Front half of a toy robot's torso, 100,000 a year. It meets the back half on a flat seam. Origin: midway between the hips on the seam; x across, z up, depth forward.
- Six 2.6 mm screws come from behind at (x, z) ±35, 93; ±35.5, 49; ±12, −15.5. The back's tubes for them end 11, 13 and 11 mm deep.
- Arm spigots, 17.2 mm, cross the seam at z 78; a 14 × 2 mm O-ring at x ±44.7 must grip. The arm's stop takes 103 N at 14.5 mm radius.
- Hip pivots at z 0 have 12 mm square necks, held still between x 20.7 and 24. Round each, from x 24 outward, turns the thigh's 35 mm hub. A 4.7 mm thigh pin, 13 mm deep, stops at ±10° with 46 N.
- A 3 mm rocker turns at (0, 0), 13 mm deep.
- The neck's tongue, 24 mm wide, enters at z 106 and reaches 13 mm deep.
- Key board: depth 27.5, screws at (±31, 62) and (0, 29). Eight keys lie within 23.3 mm of (0, 60); the ring of their web, 25.5 to 28 mm in radius, is held down at depth 33.5.
- Light arc: radius 37.3 about (0, 57.8); lamps at ±26°, pegs at 0 and ±52°.
- Belt pegs: (±18, 24).
- It survives a 0.85 m drop.

Arms, neck and hips all lie on the seam, so the shell is built round half-holes that open there: they drop in and the back half traps them. ABS is tough, which helps in the drop, and injection moulding with 1.8 mm walls forms the many bosses in one shot.

The shoulder holes are 17.4 mm. That leaves 1.7 mm for the 2 mm O-ring, which is squeezed by 0.3 mm and holds the arm. Ribs behind the shoulder walls meet the arm's lug.

Each hip neck stands on a corner in a vee, 0.05 mm smaller than the neck, so closing the seam clamps it without play. The vee is cut in a band 3.3 mm thick. A slot runs on from the vee's bottom and lets the thigh's pin swing, and its edges are the ±10° stops. It leaves 3.7 mm of the vee's 8.4 mm depth, and the flanks there hold the neck.

The six screw bosses are 5.2 mm across and run 1.2 mm past their meeting faces into the back's tubes, which aligns the halves. Key windows clear the keys by 0.3 mm. The rocker runs on a 5.2 mm journal at the end of a ribbed post.

CAD program (CadQuery, mm):

```python
"""Torso front. It faces -y: depths run that way from the seam."""

import math
import cadquery as cq


def spot(r, angle, about=(0, 0)):
    return about[0] + r * math.cos(math.radians(angle)), about[1] + r * math.sin(math.radians(angle))


def both(u, v):
    return (u, v), (-u, v)


def polygon(*points):
    return tuple((u, v, 0) for u, v in points)


def symmetric(half):
    """An outline from its right half, whose first and last points may lie on the middle."""
    return (*half, *((-p[0], *p[1:]) for p in half[::-1] if p[0]))


SHOULDER_Z = 78
HEAD = (-5, 152.5)  # head centre, along the body
STRIDE = 10  # swing of each thigh, either way
ARM_SWING = (0, 120)
WALL = 1.8
DRAFT = 0.6
SKIN_DRAFT = 2.5  # sculpted walls lean in from their seam
SHUT = 4  # hidden notches and windows lean so far, because cavity and core shut on each other there
ROOT = 0.5  # radius at the roots of ribs and bosses
GAP = 0.1  # between pieces that lie on each other
PLAY = 0.2  # running fits, on the diameter
GRIP = 0.05  # press fits, on the diameter
SPIGOT = 1.2  # each screw boss enters the tube that faces it
LARGE = (2.6, 8)
SMALL = (2.2, 6.5)
PEG = 2.6  # glued pegs of the trims
DRUM_D = 35
HIP_KEY = 12
BULKHEAD, HIP_PAD = (22, 24), (20.7, 11)  # the pelvis wall that holds each hip pivot's neck; inner face and half height of its thicker band
ROCKER_ARM = 13
ROCKER_PIN = 4.6
ROCKER_T = 3
SHOULDER_D = 17.1
SHOULDER_WALLS = (43.4, 46.6, 48.8, 50.6)  # the torso's two bearing walls
FLANGE_X = 38.6
LUG_W = 6
TORSO = ((-25.5, 4, 3, 3, 2.2), (-24.5, 17, 14, 13, 2.4), (-20, 25.5, 22.5, 21.5, 2.6), (-11, 30, 29, 27, 2.6), (0, 33.5, 33, 30, 2.4), (14, 36.3, 36.2, 31, 2.2),
         (22, 33.8, 36.8, 29.5, 2.1), (28, 34.3, 39, 29.5, 2), (39, 40.3, 45, 31.5, 2), (53, 45, 49.5, 33, 2), (76, 47, 50.5, 34, 2.05), (90, 46, 47.3, 33, 2.1),
         (98, 42.5, 40.3, 29.5, 2.2), (102, 31.5, 29, 24, 2.1), (104, 12, 11, 10, 2))
NECK_D = 50
NECK_TOP = 106.2
NECK_TONGUE, NECK_DEPTH = 12, (8, 13)  # the head's keyed tongue: half width; depth before and behind its seam
COLLAR_D, COLLAR_BEAD = 46, 44.3  # round the shoulders, and where their bead begins
TORSO_SCREWS = {(35, 93): 11, (35.5, 49): 13, (12, -15.5): 11}  # and their twins; how far before the seam each pair of bosses meets
KEYS = (0, 60)
KEY_CIRCLE = 18
KEY_ANGLES = tuple(90 + k * 360 / 7 for k in range(-3, 4))
BIG_KEY_D, ROUND_KEY_D, ARC_KEY = 17.6, 10.6, (14.2, 21.2, 18.5)  # arc keys: inner and outer radius, half angle
KEY_FRAME, KEY_WEB = (25.5, 28), (32.5, 33.5)  # radii; depths before the seam
KEY_BOARD = 27.5
KEY_BOARD_SCREWS = ((31, 62), (-31, 62), (0, 29))
ARC, ARC_R, ARC_W, ARC_SPAN = (0, 57.8), 37.3, 7.6, 63.5
LAMPS = tuple(spot(ARC_R, 90 + a, ARC) for a in (-26, 26))
ARC_PEGS, ARC_SLOT = tuple(spot(ARC_R, 90 + a, ARC) for a in (-52, 0, 52)), 0.6  # the outer two stand in slots, so much longer than wide
ARC_BACK = symmetric(((0, -38.8), (7, -39.5), (14, -40.7, 0), (20, -39, 0), (20, -30, 0)))  # from above: the top of the arc and of its seat end blunt here
CHEST_PANEL = ((23.3, 57.4, 0), (22, 48.8), (16.6, 39.4), (8.3, 35, 0), (11.5, 26, 0), (24, 27.2, 0), (52, 27.8, 0), (52, 57.4, 0))
BUCKLE = symmetric(((5.9, 16.2, 0), (5.8, 9.6), (3.6, 4.7), (0, 3.4)))
BELT_T = 1.4
BELT_PEGS = both(18, 24)


def FRONT(u, v, h): return cq.Vector(u, -h, v)


def OUT(u, v, h): return cq.Vector(h, u, v)


def IN(u, v, h): return cq.Vector(-h, u, v)


def UP(u, v, h): return cq.Vector(u, v, h)


def running(steps):
    """The distance at each end of a row of steps, from 0."""
    ends = [0.0]
    for step in steps:
        ends.append(ends[-1] + step)
    return ends


def step_at(ends, s):
    """The number of the step in which the distance s falls."""
    return min(sum(end <= s for end in ends), len(ends) - 1) - 1


def even(rows, count):
    """Rows at even steps, on curves that pass through the given ones and never overshoot them."""
    steps = [math.hypot(b[0] - a[0], max(abs(v - u) for u, v in zip(a[1:4], b[1:4]))) for a, b in zip(rows, rows[1:])]
    rates = [[(v - u) / h for u, v in zip(a, b)] for a, b, h in zip(rows, rows[1:], steps)]
    slopes = [rates[0], *([2 * p * q / (p + q) if p * q > 0 else 0 for p, q in zip(a, b)] for a, b in zip(rates, rates[1:])), rates[-1]]
    ends, out = running(steps), []
    for i in range(count):
        s = i * ends[-1] / (count - 1)
        k = step_at(ends, s)
        t, h = (s - ends[k]) / steps[k], steps[k]
        out.append([(1 + 2 * t) * (1 - t) ** 2 * a + t * (1 - t) ** 2 * h * p + t * t * (3 - 2 * t) * b + t * t * (t - 1) * h * q
                    for a, b, p, q in zip(rows[k], rows[k + 1], slopes[k], slopes[k + 1])])
    return out


def arch(row, count=14):
    """Points of one half section: at height v it spans u0 to u1 and stands `high` over the seam at `crest`; n0 and n1 say how full its flanks are (2: an ellipse). It runs one point past the seam."""
    v, u0, u1, high, crest, n0, n1 = row
    slope, fine, points = math.tan(math.radians(SKIN_DRAFT)), [], []
    for k in range(201):
        t = k * math.pi / 200
        half, n = (u0 - crest, n0) if k < 100 else (u1 - crest, n1)
        r = (abs(math.cos(t)) ** n + abs(math.sin(t)) ** n) ** (-1 / n)
        h = high * r * math.sin(t)
        fine.append((crest + (half - math.copysign(slope * h, half)) * r * abs(math.cos(t)), h))
    run = running(math.dist(a, b) for a, b in zip(fine, fine[1:]))
    for k in range(count + 1):
        s = run[-1] * k / count
        i = step_at(run, s)
        points.append([a + (b - a) * (s - run[i]) / (run[i + 1] - run[i]) for a, b in zip(fine[i], fine[i + 1])])
    past = [(u + 2 * way * slope * h, -h) for (u, h), way in ((points[1], -1), (points[-2], 1))]
    return [(u, v, h) for u, h in (past[0], *points, past[1])]


def skin(view, rows, grow=0.0, count=24):
    """A smooth half body lofted through rows, its surface moved out by grow (in, if negative)."""
    grid = [[view(*p) for p in arch(row)] for row in even(rows, count)]
    last, wide, wires = count - 1, len(grid[0]) - 1, []

    def normal(i, j):
        return (grid[min(i + 1, last)][j] - grid[max(i - 1, 0)][j]).cross(grid[i][min(j + 1, wide)] - grid[i][max(j - 1, 0)]).normalized()

    out = grow * math.copysign(1, normal(count // 2, wide // 2).dot(view(0, 0, 1) - view(0, 0, 0)))
    for i, line in enumerate(grid):
        points = [p + normal(i, j) * out for j, p in enumerate(line)]
        if i in (0, last):  # the end sections stay flat
            square = (line[wide // 2] - line[0]).cross(line[wide] - line[0]).normalized()
            level = sum(p.dot(square) for p in points) / len(points)
            points = [p + square * (level - p.dot(square)) for p in points]
        wires.append(cq.Wire.assembleEdges([
            cq.Edge.makeSpline(points, parameters=[float(k) for k in range(wide + 1)]),
            cq.Edge.makeLine(points[-1], points[0]),
        ]))
    return cq.Solid.makeLoft(wires)


def prism(view, outline, h0, h1, grow=0.0, draft=DRAFT):
    """An outline, grown by `grow` at h0 and drawn up to h1, where it is smaller by its draft (larger, if negative). Points (u, v) lie on curves; (u, v, 0) is a corner."""
    flat = [cq.Vector(p[0], p[1], 0) for p in outline]
    count = len(flat)
    turn = math.copysign(1, sum(flat[k - 1].cross(flat[k]).z for k in range(count)))
    sides = [(flat[(k + 1) % count] - flat[k]).normalized().cross(cq.Vector(0, 0, turn)) for k in range(count)]
    mitres = [(sides[k - 1] + sides[k]) * (1 / (1 + sides[k - 1].dot(sides[k]))) for k in range(count)]
    corners, rims = [k for k in range(count) if len(outline[k]) == 3], []
    for h, by in ((h0, grow), (h1, grow - (h1 - h0) * math.tan(math.radians(draft)))):
        points, edges = [view((p + m * by).x, (p + m * by).y, h) for p, m in zip(flat, mitres)], []
        for a, b in zip(corners, corners[1:] + [corners[0] + count]):
            run = [points[k % count] for k in range(a, b + 1)]
            steps = running((flat[(k + 1) % count] - flat[k % count]).Length for k in range(a, b))
            edges.append(cq.Edge.makeLine(*run) if len(run) == 2 else cq.Edge.makeSpline(run, parameters=steps))
        rims.append(edges)
    walls = [
        cq.Face.makeFromWires(cq.Wire.makePolygon([a.startPoint(), a.endPoint(), b.endPoint(), b.startPoint()], close=True))
        if a.geomType() == "LINE" else cq.Face.makeRuledSurface(a, b)
        for a, b in zip(*rims)
    ]
    ends = [cq.Face.makeFromWires(cq.Wire.assembleEdges(edges)) for edges in rims]
    return cq.Solid.makeSolid(cq.Shell.makeShell(walls + ends))


def slab(u0, u1, v0, v1, h0, h1, draft=DRAFT):
    """A drafted block or rib."""
    return prism(FRONT, polygon((u0, v0), (u1, v0), (u1, v1), (u0, v1)), h0, h1, draft=draft)


def post(view, at, d, h0, h1, draft=DRAFT):
    """A round pin, boss or hole of diameter d at h0, drafted like a prism."""
    base = view(*at, h0)
    axis = view(*at, h1) - base
    if not draft:
        return cq.Solid.makeCylinder(d / 2, abs(h1 - h0), base, axis)
    return cq.Solid.makeCone(d / 2, d / 2 - (h1 - h0) * math.tan(math.radians(draft)), abs(h1 - h0), base, axis)


def less(body, tools):
    """A body without all of the tools."""
    return cq.Workplane(obj=body.val().cut(*tools)).clean()


def behind():
    """All that lies behind the seam."""
    return cq.Workplane("XY", origin=(0, 0, -150)).box(300, 90, 400, centered=(True, False, False))


def boss(at, screw, tip=-SPIGOT, root=60):
    """A screw boss, cored down to the wall at 0.8 of the screw's diameter."""
    return post(FRONT, at, 2 * screw[0], tip, root, -DRAFT).cut(post(FRONT, at, round(0.8 * screw[0], 1), tip, root))


def torso_skin(grow=0.0):
    return skin(FRONT, tuple((z, -w, w, front, 0, n, n) for z, w, front, back, n in TORSO), grow, 36)


def beaded_collars():
    """Both shoulder collars, each with a round bead at its end."""
    r, end = COLLAR_D / 2, SHOULDER_WALLS[3] + 0.3
    return (
        cq.Workplane("XY", origin=(0, 0, SHOULDER_Z))
        .moveTo(-end, 0)
        .lineTo(-end, r - 1.8)
        .threePointArc((-COLLAR_BEAD - 2.8, r), (-COLLAR_BEAD, r - 1))
        .lineTo(COLLAR_BEAD, r - 1)
        .threePointArc((COLLAR_BEAD + 2.8, r), (end, r - 1.8))
        .lineTo(end, 0)
        .close()
        .revolve(360, (0, 0, 0), (1, 0, 0))
    )


def collars(grow=0.0):
    """The neck and the two shoulder collars, their flat ends drafted."""
    r, end = COLLAR_D / 2 + grow, SHOULDER_WALLS[3] + grow
    if grow:
        shoulders = cq.Workplane("YZ", origin=(-60, 0, SHOULDER_Z)).circle(r - 1).extrude(120)
    else:
        shoulders = beaded_collars()
    neck = cq.Workplane("XY", origin=(0, 0, 95)).circle(NECK_D / 2 + grow).extrude(15)
    bounds = slab(-end, end, 0, NECK_TOP + grow, -1, 40)
    return [shoulders.intersect(bounds), neck.intersect(bounds)]


def torso_room(wall):
    room = cq.Workplane(obj=torso_skin(-wall))
    for collar in collars(-wall):
        room = room.union(collar)
    return room


def torso_openings():
    """Notches in the seam: for the neck, the shoulders and the hips."""
    depth = NECK_DEPTH[0] - HEAD[0]
    cuts = [slab(-NECK_TONGUE - PLAY, NECK_TONGUE + PLAY, NECK_TOP - 3, NECK_TOP + 0.3, depth + GAP, -2, SHUT)]
    for side, way in ((OUT, 1), (IN, -1)):
        bounds = slab(way * BULKHEAD[1], way * 60, -30, 30, -2, 30)
        cuts += [post(side, (0, SHOULDER_Z), SHOULDER_D + 0.3, SHOULDER_WALLS[0] - 2, 53, 0),
                 post(side, (0, 0), DRUM_D + 1.4, 20, 50, 0).intersect(bounds)]
    return cuts


def torso_screws():
    return [((way * x, z), meet) for (x, z), meet in TORSO_SCREWS.items() for way in (1, -1)]


def torso_half(posts):
    """Shell and collars, the bearing walls of shoulders and hips, and the arms' stops."""
    swing = (ARM_SWING[1] - ARM_SWING[0]) / 2 - 90
    stop = spot(LUG_W / 2, swing + 90, spot(14.5, swing))
    ribs, corner = [], (HIP_KEY - GRIP) / math.sqrt(2)
    for way in (1, -1):
        ribs += [slab(way * BULKHEAD[0], way * (BULKHEAD[1] - 0.05), -26, 21, 0, 45, -DRAFT),
                 slab(way * (HIP_PAD[0] + 0.05), way * (BULKHEAD[0] + 0.5), -HIP_PAD[1], HIP_PAD[1], 0, 45, -DRAFT),
                 slab(way * (FLANGE_X + 1), way * (SHOULDER_WALLS[0] + 0.5), SHOULDER_Z + stop[1], SHOULDER_Z + stop[1] + 3, stop[0], 40, -DRAFT)]

    room = torso_room(WALL).cut(behind())
    room = less(room, [slab(way * SHOULDER_WALLS[0], way * (SHOULDER_WALLS[1] - 0.2), 54, 102, 0, 40, -DRAFT) for way in (1, -1)])
    # the curved edges where the shoulders' bearing walls meet the shell
    room = room.edges().filter(
        lambda e: e.geomType() != "LINE"
        and SHOULDER_WALLS[0] - 0.5 < abs(e.Center().x) < SHOULDER_WALLS[1] + 0.3
        and e.BoundingBox().xlen < 0.5
    ).fillet(ROOT)
    room = less(less(room, ribs), posts)

    half = cq.Workplane(obj=torso_skin())
    floor = torso_skin(-0.6)
    for panel in (CHEST_PANEL, tuple((-p[0], *p[1:]) for p in CHEST_PANEL)):
        half = half.cut(prism(FRONT, panel, -1, 60, draft=-DRAFT).cut(floor))
    half = half.union(torso_skin(BELT_T + 0.3).intersect(prism(FRONT, BUCKLE, 25, 45, -GAP)))
    for collar in collars():
        half = half.union(collar)
    half = half.cut(behind()).cut(room)
    half = less(half, torso_openings())
    half = less(half, [prism(side, polygon(*(spot(corner, 90 * k) for k in range(4))), HIP_PAD[0] - 0.5, BULKHEAD[1] + 1, draft=0) for side in (OUT, IN)])  # vees that clamp the pivots' necks
    return less(half, [post(FRONT, at, PEG + GAP, 15, 45) for at in BELT_PEGS])


def drawn(section, grow, h0, h1):
    """A section, grown by `grow` at h0 and drawn to h1, where it is smaller by its draft."""
    end = section(grow - abs(h1 - h0) * math.tan(math.radians(DRAFT)))
    return (
        cq.Workplane("XZ", origin=(0, -h0, 0))
        .placeSketch(section(grow), end.moved(cq.Location(cq.Vector(0, 0, h1 - h0))))
        .loft()
    )


def arc_key(grow=0.0):
    """The outline of an arc key, on +x."""
    inner, outer, half = ARC_KEY
    inner, outer = inner - grow, outer + grow
    a, b = (half + math.degrees(math.asin(grow / r)) for r in (inner, outer))
    return (
        cq.Sketch()
        .segment(spot(inner, -a), spot(outer, -b))
        .arc(spot(outer, -b), spot(outer, 0), spot(outer, b))
        .segment(spot(outer, b), spot(inner, a))
        .arc(spot(inner, a), spot(inner, 0), spot(inner, -a))
        .assemble()
        .vertices()
        .fillet(1.3 + grow)
    )


def key_posts(grow, h0, h1):
    """The eight keys, about the middle one: three round ones above it and four arcs."""
    key = drawn(arc_key, grow, h0, h1)
    return [post(FRONT, KEYS, BIG_KEY_D + 2 * grow, h0, h1),
            *(post(FRONT, spot(KEY_CIRCLE, a, KEYS), ROUND_KEY_D + 2 * grow, h0, h1) for a in KEY_ANGLES[2:5]),
            *(key.rotate((0, 0, 0), (0, -1, 0), a).translate((KEYS[0], 0, KEYS[1])).val() for a in KEY_ANGLES[:2] + KEY_ANGLES[5:])]


def arc_outline(grow=0.0):
    """The outline of the arc over the keys, with round ends."""
    w, a, b = ARC_W / 2 + grow, 90 - ARC_SPAN, 90 + ARC_SPAN
    return (
        cq.Sketch()
        .arc(spot(ARC_R + w, a, ARC), spot(ARC_R + w, 90, ARC), spot(ARC_R + w, b, ARC))
        .arc(spot(ARC_R + w, b, ARC), spot(w, b + 90, spot(ARC_R, b, ARC)), spot(ARC_R - w, b, ARC))
        .arc(spot(ARC_R - w, b, ARC), spot(ARC_R - w, 90, ARC), spot(ARC_R - w, a, ARC))
        .arc(spot(ARC_R - w, a, ARC), spot(w, a - 90, spot(ARC_R, a, ARC)), spot(ARC_R + w, a, ARC))
        .assemble()
    )


def arc_band(grow, h0, h1):
    return drawn(arc_outline, grow, h0, h1)


def behind_arc():
    return prism(UP, ARC_BACK, 92, 101, draft=0)


def arc_peg_holes():
    """A round hole in the middle sets the arc; the outer pegs have slots."""
    d, depth = PEG + 2 * GAP, 25
    end = d - 2 * depth * math.tan(math.radians(DRAFT))
    slots = [
        cq.Workplane("XZ", origin=(x, -30, z))
        .slot2D(ARC_SLOT + d, d)
        .workplane(offset=depth)
        .slot2D(ARC_SLOT + end, end)
        .loft()
        .val()
        for x, z in ARC_PEGS[::2]
    ]
    return [post(FRONT, ARC_PEGS[1], d, 30, 30 + depth), *slots]


def make_torso_front():
    posts = [boss(at, LARGE, meet - SPIGOT) for at, meet in torso_screws()]
    posts += [boss(at, SMALL, KEY_BOARD) for at in KEY_BOARD_SCREWS]
    posts += [post(FRONT, spot(sum(KEY_FRAME) / 2, a, KEYS), 2.4, KEY_WEB[1], 60, -DRAFT) for a in (52, 128, 235, 305)]  # hold the key web down
    rocker = ROCKER_ARM + ROCKER_T / 2 + GAP
    posts += [post(FRONT, (0, 0), 7.5, rocker, 50, -DRAFT), slab(-0.5, 0.5, -10, 10, rocker + 0.6, 50, -DRAFT)]
    stroke = ROCKER_ARM * math.sin(math.radians(STRIDE)) + ROCKER_PIN / 2 + 0.08

    front = torso_half(posts)
    front = front.union(post(FRONT, (0, 0), 2 * LARGE[0], rocker - ROCKER_T - PLAY, rocker, 0))  # the rocker's journal
    front = front.cut(post(FRONT, (0, 0), round(0.8 * LARGE[0], 1), rocker - ROCKER_T - PLAY, 31))
    for way in (1, -1):  # the thighs' pins swing in these slots, whose edges are the hips' stops
        front = front.cut(slab(way * (HIP_PAD[0] - 1), way * (BULKHEAD[1] + 1), -stroke - 0.1, stroke + 0.1, 3, ROCKER_ARM + ROCKER_PIN / 2 + 0.9))
    front = less(front, key_posts(0.3, KEY_WEB[1] + 1, 55))
    front = front.cut(arc_band(0.2, 55, 20).cut(cq.Workplane(obj=torso_skin(-0.8))).cut(cq.Workplane(obj=behind_arc())))
    return less(front, [*(post(FRONT, at, 5.4, 30, 55) for at in LAMPS), *arc_peg_holes()])


result = make_torso_front()
```
